Design the rim of a driven wheel for a 1.2 kg indoor robot car; 8,000 are needed a year, and a dealer must be able to pull it off and push it back by hand. Taking the wheel's mid-plane as datum, the car's side lies 17 mm inward, and a plastic shaft of 5.4 mm with flats 3.7 mm apart ends 9.5 mm inward. The rubber tyre, 65 x 26 mm, has two beads of 45.4 mm bore, each 2.2 mm wide, with their outer faces 10.9 mm from the mid-plane. The wheel carries 2.9 N, is pushed sideways with 1.8 N when the car turns, and takes 0.08 N m when the motor stalls.

At 8,000 a year a mould is justified, and ABS is tough enough for these loads. Cavity and core part along the axle, and two slides form the bead grooves, which are undercut. Apart from the short socket, the main faces along the draw have draft, mostly 1°.

The tyre sits on 47 mm seats, 1.6 mm over its bore, between 49 mm lips that stop it walking off sideways.

The shaft reaches only 3.5 mm into the 26 mm wide wheel, so the boss reaches inward to 0.6 mm from the car's side. That gives 6.9 mm of socket. At stall, 80 N mm puts about 31 N on the loaded half of each flat, or 2.3 MPa on average.

The socket is 0.1 mm larger than the shaft. Six small ribs, 0.2 mm tight across it, are crushed on fitting and take up the tolerance of both parts.

Five spokes join boss and barrel. They are hollow from behind, and the barrel is about 1.5 mm thick under the seats, so thick sections do not sink.

The part in CadQuery (millimetres):

```python
"""Rim."""

import math
import cadquery as cq

SHEET = 1.52  # thickness of the car's side
BOX_W = 140
TRACK = 174
SIDES = (1, -1)
SEAT_R, LIP_R, BARREL_R = 23.5, 24.5, 21.8
RIM_HALF, LIP_T, BEAD_W = 12.2, 1.3, 2.2
DRAFT = 1
SPOKES, SPOKE_BACK, SPOKE_FACE, SPOKE_FLAT_R, SPOKE_END_Z = 5, 5, 13, 17, 9.5
SPOKE_TIP_W, SPOKE_TAPER, SPOKE_ROOT_R = 4.8, 7.5, 7
RIM_WALL, DIMPLE_R = 1.5, 12
CUP_R, BOSS_R, BOSS_TOP = 9, 4.3, 10.7
HUB_GAP, HUB_PLAY = 0.6, 0.1  # to the car's side; of the socket round the shaft
RIB_R, RIB_GRIP = 0.3, 0.2  # crush ribs in the socket, and their tightness across the shaft
SHAFT_D, SHAFT_FLATS, SHAFT_OUT = 5.4, 3.7, 9


def slope(length, degrees=DRAFT):
    return length * math.tan(math.radians(degrees))


HUB_END = BOX_W / 2 + HUB_GAP - TRACK / 2
SOCKET_FLOOR = BOX_W / 2 - SHEET + SHAFT_OUT - TRACK / 2
BEAD_OUT = RIM_HALF - LIP_T
BEAD_IN = BEAD_OUT - BEAD_W


def flatted(d, flats):
    return cq.Sketch().circle(d / 2).rect(flats, d + 1, mode="i")


def spoke_window():
    """The gap between two spokes, centred on +x."""
    end = BARREL_R + 0.7
    tip = SPOKE_TIP_W / 2
    valley = (tip + slope(end, SPOKE_TAPER)) / (slope(1, 180 / SPOKES) + slope(1, SPOKE_TAPER))
    apex = valley / math.cos(math.pi / SPOKES)
    outer = SEAT_R + 1
    half = slope(outer - apex, 180 / SPOKES + SPOKE_TAPER)
    outline = (
        cq.Sketch()
        .polygon([(apex, 0), (outer, -half), (outer, half), (apex, 0)])
        .vertices("<X")
        .fillet(SPOKE_ROOT_R)
    )
    return (
        cq.Workplane("XY", origin=(0, 0, SPOKE_BACK))
        .placeSketch(outline)
        .extrude(SPOKE_FACE - SPOKE_BACK + 1, taper=-DRAFT)
    )


def spoke_pocket():
    root, tip = CUP_R + 1.2, BARREL_R - RIM_WALL
    outline = (
        cq.Sketch()
        .polygon([(root - 2, -4.2), (root + 2.5, -2.2), (tip, -1.1), (tip, 1.1), (root + 2.5, 2.2), (root - 2, 4.2), (root - 2, -4.2)])
        .circle(root, mode="s")
        .vertices()
        .fillet(0.6)
    )
    return (
        cq.Workplane("XY", origin=(0, 0, SPOKE_BACK))
        .placeSketch(outline)
        .extrude(5.8, taper=DRAFT)
        .faces(">Z")
        .edges()
        .fillet(0.4)
    )


def turned(profile):
    return cq.Workplane("XZ").placeSketch(profile).revolve(360, (0, 0, 0), (0, 1, 0))


groove = [(SEAT_R, BEAD_IN - LIP_T), (LIP_R, BEAD_IN - LIP_T), (LIP_R, BEAD_IN), (SEAT_R, BEAD_IN), (SEAT_R, BEAD_OUT), (LIP_R, BEAD_OUT), (LIP_R, RIM_HALF)]
cup_floor = SPOKE_BACK + RIM_WALL

# spokes, crowned toward the barrel and hollow from behind
rim = (
    cq.Workplane("XZ")
    .moveTo(0, SPOKE_BACK)
    .lineTo(0, SPOKE_FACE)
    .lineTo(SPOKE_FLAT_R, SPOKE_FACE)
    .tangentArcPoint((SEAT_R - 0.5, SPOKE_END_Z), relative=False)
    .lineTo(SEAT_R - 0.5, SPOKE_BACK)
    .close()
    .revolve(360, (0, 0, 0), (0, 1, 0))
)
window = spoke_window()
pocket = spoke_pocket()
for k in range(SPOKES):
    rim = rim.cut(window.rotate((0, 0, 0), (0, 0, 1), (k + 0.5) * 360 / SPOKES))
    rim = rim.cut(pocket.rotate((0, 0, 0), (0, 0, 1), k * 360 / SPOKES))
dimples = (
    cq.Workplane("XY", origin=(0, 0, SPOKE_FACE))
    .polarArray(DIMPLE_R, 0, 360, SPOKES)
    .circle(0.5)
    .extrude(-0.4)
)
rim = rim.cut(dimples)

# cup round the boss
cup = (
    cq.Sketch()
    .polygon([(0, cup_floor), (CUP_R - 0.4, cup_floor), (CUP_R, SPOKE_FACE), (0, SPOKE_FACE), (0, cup_floor)])
    .vertices(cq.selectors.NearestToPointSelector((CUP_R - 0.4, cup_floor, 0)))
    .fillet(2.5)
)
rim = rim.cut(turned(cup))

# hub and barrel
hub = (
    cq.Sketch()
    .polygon([(0, HUB_END), (BOSS_R - 0.2, HUB_END), (BOSS_R + 0.15, SPOKE_BACK), (BOSS_R + 0.15, cup_floor), (BOSS_R, BOSS_TOP), (0, BOSS_TOP), (0, HUB_END)])
    .vertices(cq.selectors.NearestToPointSelector((BOSS_R, BOSS_TOP, 0)))
    .fillet(0.5)
)
barrel = (
    cq.Sketch()
    .polygon([
        (BARREL_R, SPOKE_BACK),
        (BARREL_R + slope(RIM_HALF + SPOKE_BACK), -RIM_HALF),
        *[(r, -z) for r, z in reversed(groove)],
        *groove,
        (BARREL_R + slope(RIM_HALF - SPOKE_BACK), RIM_HALF),
        (BARREL_R, SPOKE_BACK),
    ])
    .vertices(cq.selectors.BoxSelector((SEAT_R - 0.01, -RIM_HALF, -1), (SEAT_R + 0.01, RIM_HALF, 1)))
    .fillet(0.45)
)
rim = rim.union(turned(hub)).union(turned(barrel))
rim = rim.edges("%CIRCLE").filter(lambda e: abs(e.radius() - BOSS_R - 0.15) < 0.01).fillet(0.6)

# socket for the TT gearmotor's shaft, 5.4 with flats 3.7 apart
socket = (
    cq.Workplane("XY", origin=(0, 0, HUB_END))
    .placeSketch(flatted(SHAFT_D + HUB_PLAY, SHAFT_FLATS + HUB_PLAY))
    .extrude(SOCKET_FLOOR - HUB_END)
)
rim = rim.cut(socket)
rim = rim.faces("<Z").edges().filter(lambda e: e.Length() < SHAFT_D).chamfer(0.4)
rib_x, rib_y = ((size - RIB_GRIP) / 2 + RIB_R for size in (SHAFT_FLATS, SHAFT_D))
rib = (
    cq.Workplane("XZ")
    .polyline([(0, 0), (RIB_R, 0), (RIB_R, -4), (RIB_R / 3, -5), (0, -5)])
    .close()
    .revolve(360, (0, 0, 0), (0, 1, 0))
)
for s in SIDES:
    for x, y in ((s * rib_x, 1.2), (s * rib_x, -1.2), (0, s * rib_y)):
        rim = rim.union(rib.translate((x, y, SOCKET_FLOOR)))
rim = rim.cut(
    cq.Workplane(obj=cq.Solid.makeCone(1.7, 1.4, BOSS_TOP - RIM_WALL - SOCKET_FLOOR, cq.Vector(0, 0, SOCKET_FLOOR)))
)

result = rim
```
